The top of a patrol robot's head needs a rain cover that lets radio through. y runs to the rear, heights are above the ground.

- In front it continues a cover whose slope passes through (y -262, height 648), leaning back 26 degrees, and which ends 434 mm up that slope. That cover is crowned 32 mm.
- Side covers lean in 6 degrees; between them the space is 233 mm wide at height 1148. The rear cover's top starts at y = 158.5.
- Four antennas reach up to 1157.
- A light bar, 1 kg, stands on it on two feet. Four M6 screws at x = ±92, y = 40 and 120 pass through to a plate below, with 12 mm spacer tubes that end at 1160. Its lead passes at x = 0, y = 80.
- Two cameras look forward through a housing 92 mm wide, which covers y = -94 to 22.
- 100 a year, without hardened moulds.

Antennas under the cap rule out metal, and sunlight points to ASA. The crowned front has to run smoothly over the brow into a flat top, with accurate edges. An aluminium injection tool gives that at 100 a year.

The wall is 3 mm and the top is at 1163, so the inside clears the antennas by 3 mm. Front, sides and rear all lean inward, the rear by 3 degrees, so the tool opens straight upward. Inside corners are R1.5, to ease the flow and the stress.

A tapered window, about 82 mm wide, is hidden under the camera housing. The front wall ends there in a flat land, not a thin edge that would fill badly.

There are four 6.6 mm holes for the screws and one of 12 mm for the lead. The spacers carry the light bar, but the wall is in the clamp path, so the screws must be set lightly.

The model, in CadQuery:

```python
"""Cap."""

import math
import cadquery as cq

WALL = 3
DRAFT = 3
SEAM = 0.4
BODY_Z, BODY_TOP = 648, 1148
BODY_X = 185
BODY_FRONT = -262
SIDE_LEAN = 6
FRONT_LEAN = 26
SIDE_DEPTH = 16
BROW_R = 45
FACE_HEAD = 434
FACE_BACK, FACE_EDGE, FACE_BEVEL, FACE_CROWN, CROWN_R = -4, 16, 10, 32, 1400
CAP_Z, CAP_REAR = 1163, 158
CAP_INSIDE_R = WALL / 2
HOUSING_W = 92
HOUSING_FOOT = 1094
HOUSING_REAR, HOUSING_SCOOP = 22, 28
LIGHT_Y = 80
LIGHT_FOOT_X = 92


def sin(degrees):
    return math.sin(math.radians(degrees))


def cos(degrees):
    return math.cos(math.radians(degrees))


def tan(degrees):
    return math.tan(math.radians(degrees))


def oblong(width, length, radius):
    return cq.Sketch().rect(width, length).vertices().fillet(radius).reset()


BROW_LEG = BROW_R * tan((90 - FRONT_LEAN) / 2)


def flank_x(z, depth=0):
    return BODY_X - (z - BODY_Z) * tan(SIDE_LEAN) - depth / cos(SIDE_LEAN)


def front_y(z):
    return BODY_FRONT + (z - BODY_Z) * tan(FRONT_LEAN)


def brow(share, beyond=0):
    """The plane across the body's front, so far round the brow (0 to 1) and then straight on."""
    lean = FRONT_LEAN + (90 - FRONT_LEAN) * share
    out = cq.Vector(0, -cos(lean), sin(lean))
    origin = cq.Vector(0, front_y(BODY_TOP) + BROW_LEG, BODY_TOP - BROW_R) + out * BROW_R + cq.Vector(0, sin(lean), cos(lean)) * beyond
    return cq.Plane(origin, xDir=(1, 0, 0), normal=cq.Vector(1, 0, 0).cross(out))


CAP_FOOT = FACE_HEAD + SEAM + BROW_LEG - (BODY_TOP - BODY_Z) / cos(FRONT_LEAN)


def cap_body(wall=0, more=0):
    """The face's section carried over the brow to the rear, wall under the outside; more runs it on past its rim."""
    def section(share, beyond=0):
        plane, ease = brow(share, beyond), share * share * (3 - 2 * share)
        crown = FACE_CROWN + (CAP_Z - BODY_TOP - FACE_CROWN) * ease - wall
        back, edge = FACE_BACK - more, FACE_EDGE - 10 * ease - wall * tan(22.5)
        wide, half = (flank_x(plane.toWorldCoords((0, out)).z, SIDE_DEPTH + SEAM + wall) for out in (back, edge))
        sag = (half - FACE_BEVEL) ** 2 / (2 * CROWN_R) * (1 - 0.995 * ease)
        shoulder = half - (crown - sag - edge)
        return (
            cq.Workplane(plane)
            .moveTo(wide, back)
            .lineTo(half, edge)
            .lineTo(shoulder, crown - sag)
            .bezier([(0, crown + sag), (-shoulder, crown - sag)], includeCurrent=True)
            .lineTo(-half, edge)
            .lineTo(-wide, back)
            .close()
        )

    front = cq.Solid.makeLoft([section(0, CAP_FOOT - more).val(), section(0).val()])
    bend = cq.Solid.makeLoft([section(k / 6).val() for k in range(7)])
    top = section(1).extrude(-(CAP_REAR + 20 - front_y(BODY_TOP) - BROW_LEG))
    behind = (
        cq.Workplane(cq.Plane((0, CAP_REAR - wall, BODY_TOP + FACE_BACK), xDir=(1, 0, 0), normal=(0, cos(DRAFT), sin(DRAFT))))
        .rect(2 * BODY_X, 2 * BODY_X)
        .extrude(60)
    )
    return cq.Workplane(obj=front).union(cq.Workplane(obj=bend)).union(top).cut(behind)


def cap_room(more):
    """The cap's inside, rounded wherever two walls meet; more runs it on past the rim."""
    room = cap_body(WALL, more)
    walls = room.faces().filter(lambda f: f.normalAt().z > -sin(SIDE_LEAN)).vals()

    def is_corner(edge):
        middle = edge.positionAt(0.5)
        pair = [f.normalAt(middle) for f in walls if any(edge.isSame(e) for e in f.Edges())]
        return len(pair) == 2 and math.degrees(pair[0].getAngle(pair[1])) > DRAFT

    return room.edges().filter(is_corner).fillet(CAP_INSIDE_R)


def front_skin(z, out):
    return front_y(z) - out / cos(FRONT_LEAN), z


SCOOP_LIP = front_skin(HOUSING_FOOT - HOUSING_SCOOP, FACE_CROWN)
CAP_SILL = 4  # the cap's front wall ends in a flat land so far under the scoop's lip


def cap_openings():
    """For the cameras, for the light bar's lead, and for its screws."""
    front, rear = SCOOP_LIP[0] - 0.5, HOUSING_REAR - 14
    window = (
        cq.Workplane("XY")
        .placeSketch(*(
            oblong(HOUSING_W - 10 + 2 * by, rear - front + 2 * by, 2).moved(cq.Location(cq.Vector(0, (front + rear) / 2, z)))
            for z, by in ((SCOOP_LIP[1] - 25, -0.3), (CAP_Z + 5, 1.9))
        ))
        .loft()
    )
    above_sill = (
        cq.Workplane("XY", origin=(0, 0, SCOOP_LIP[1] - CAP_SILL))
        .rect(2 * BODY_X, 2 * BODY_X)
        .extrude(BODY_X)
    )
    land = window.translate((0, -2 * WALL, 0)).intersect(above_sill)
    light = cq.Workplane("XY", origin=(0, LIGHT_Y, CAP_Z - 2 * WALL))
    screws = light.rarray(2 * LIGHT_FOOT_X, 80, 2, 2).circle(6.6 / 2).extrude(3 * WALL)
    lead = cq.Workplane("XY", origin=(0, LIGHT_Y, CAP_Z - 2 * WALL)).circle(12 / 2).extrude(3 * WALL)
    return window.union(land).union(screws).union(lead)


cap = cap_body().cut(cap_room(4)).cut(cap_openings())

result = cap
```
